A vehicle reduces its charging current before a DC contact reaches 90 °C. It measures this with a small sensor beside each contact, which is at up to 1,000 V. We need the piece between sensor and contact. Datum: the contact's axis and the front of its collar, z rearward.

- Sensor: 3 mm across, 10 mm long, leads at the rear.
- Collar: copper, 19 mm across, from z = 0 to 5 mm.
- Pocket for sensor and piece: in a plastic sleeve, 5.2 mm square, centred 11.7 mm from the axis, 14.5 mm deep from z = 0, tapering 0.5° a side. It is open toward the collar; the leads leave through a 2.4 mm hole in its end.
- The piece must conduct heat, insulate, stay pressed on the collar and keep damp from passing along the pocket.
- It is pushed in from the front with its sensor.
- Surroundings from -30 °C; 40,000 a year.

Heat must pass and voltage must not, through the same wall. Silicone filled with alumina does both: it conducts about 1.5 W/mK, and its softness keeps it in contact. It is compression moulded.

- **Contact:** the boot is 5.2 mm deep toward the pin, so its face lies 11.7 - 2.6 = 9.1 mm from the axis. The collar's radius is 9.5 mm, so it presses 0.4 mm into the rubber.
- **Room to bulge:** across the other way the boot is 4.6 mm wide, which leaves 0.3 mm on each flank.
- **Insulation:** the wall toward the pin is 1.15 mm thick, and at least 0.7 mm remains when pressed. The front end is closed, 1.2 mm thick.
- **Bore:** 2.9 mm, so it grips the 3 mm sensor without an air gap.
- **Seal:** a rib 5.6 mm square, 8 mm from the tip, is squeezed all round by the pocket.

The sensor should show an estimated 90% of the collar's temperature rise, still to be tested.

The model, in build123d:

```python
"""Sensor boot. Heat-conducting silicone, closed at its tip: it insulates the sensor, seals its pocket and is pressed on the DC pin's collar.
Origin on the boot's own axis, 11.7 mm from the contact's, level with the collar's front; x away from the contact, z rearward."""

from build123d import *

DRAFT = 0.5
PLAY = 0.2
LEAD_IN = 0.4
SENSOR_D = 3
SENSOR_Z = 1.2
BOOT_W = 5.2
BOOT_L = 14.3
BOOT_RIB_Z = 8
CUT = Mode.SUBTRACT
ON_BASE = (Align.CENTER, Align.CENTER, Align.MIN)


def sensor_block(grow, length, slim=0):
    with BuildPart() as block:
        with BuildSketch():
            Rectangle(BOOT_W + 2 * grow, BOOT_W + 2 * grow - slim)
        extrude(amount=length, taper=DRAFT)
        fillet(block.edges().group_by(Axis.Z)[1], 0.5 + grow)
    return block.part


with BuildPart() as boot:
    add(sensor_block(0, BOOT_L, 0.6))  # its flanks have room to bulge
    chamfer(boot.edges().group_by(Axis.Z)[0] + boot.edges().group_by(Axis.Z)[-1], LEAD_IN)
    with Locations((0, 0, BOOT_RIB_Z)):
        add(sensor_block(PLAY, 1.2))  # sealing rib
    with Locations((0, 0, SENSOR_Z)):
        Cylinder(SENSOR_D / 2 - 0.05, BOOT_L, align=ON_BASE, mode=CUT)

result = boot.part
```
